- Joins a mower deck to one of its four lifting pivots. The pivot axis lies across the machine.
- Datum: pivot axis. The deck's flat steel top is 28 mm below it.
- A bronze bush is pressed in here: 17.05 mm outside, 8 mm long under a 23 mm flange 1 mm thick. The flange faces outward, toward the lift crank.
- Between the crank's face and the pivot's retaining head there are 10 mm, which must also hold the bush's flange.
- Vertical load: 810 N if the deck jams at the bottom of its travel.
- Side load: the 46 kg deck on a 50° cross slope pushes 350 N along the pivot axes. Two of the four pivots may take it all, so 175 N here.
- Vibration from a single-cylinder engine; wet grass.
- 2,400 a year.

The side load governs, because it bends a low upright plate across its thickness. At the deck it makes 175 × 28 = 4.9 N m.

A 6 mm S235 plate with a foot 70 mm long, of which the 4 mm corner radii leave 62 mm on the deck, gives 62 × 6² / 6 = 372 mm³ there, so about 13 MPa. The long foot also spreads the engine's shaking over more weld. The plate fits the 10 mm space with the bush's flange and some play.

It is laser cut as one outline, from a 16 mm radius round the pivot down to the foot, and welded on the deck's top.

The bush needs a true, round seat, which a laser edge does not give, so the hole is reamed to 17 mm for a 0.05 mm press. A 0.5 mm countersink on one face starts the bush straight. Round it there are 7.5 mm of metal, enough to keep the press fit tight.

CAD program (build123d, mm):

```python
"""Hanger, drawn lying flat: the pivot axis is z, and y points up on the machine."""

from math import acos, atan2, cos, dist, pi, sin
from build123d import *

PLATE_T = 6
LEAD_IN = 0.5
RAIL_Z = 291
PIVOT_Z = RAIL_Z
ARM_END = (240, -48)
DECK_Z = 215
HANGER_Z = PIVOT_Z + ARM_END[1]
HANGER_R = 16
HANGER_FOOT = 70
HANGER_BUSH_D = 17


def spans(wheels):
    """The direction in which each straight run of a belt faces; wheels are (x, y, r), counter-clockwise."""
    return [atan2(b[1] - a[1], b[0] - a[0]) - acos((a[2] - b[2]) / dist(a[:2], b[:2])) for a, b in zip(wheels, wheels[1:] + wheels[:1])]


def wrapped(wheels, grow=0, plane=Plane.XY):
    """The outline of a band laid round wheels."""
    def on(wheel, angle):
        return wheel[0] + (wheel[2] + grow) * cos(angle), wheel[1] + (wheel[2] + grow) * sin(angle)
    angles = spans(wheels)
    with BuildSketch(plane) as sketch:
        with BuildLine():
            for k, wheel in enumerate(wheels):
                wrap = (angles[k] - angles[k - 1]) % (2 * pi)
                ThreePointArc(on(wheel, angles[k - 1]), on(wheel, angles[k] - wrap / 2), on(wheel, angles[k]))
                Line(on(wheel, angles[k]), on(wheels[(k + 1) % len(wheels)], angles[k]))
        make_face()
    return sketch.sketch


def hanger_blank():
    drop = HANGER_Z - DECK_Z
    with BuildPart() as part:
        extrude(wrapped([(0, 0, HANGER_R), (4 - HANGER_FOOT / 2, 4 - drop, 4), (HANGER_FOOT / 2 - 4, 4 - drop, 4)]), PLATE_T / 2, both=True)
    return part.part


with BuildPart() as part:
    add(hanger_blank())
    with Locations((0, 0, PLATE_T / 2)):
        CounterSinkHole(HANGER_BUSH_D / 2, HANGER_BUSH_D / 2 + LEAD_IN, counter_sink_angle=90)

result = part.part
```
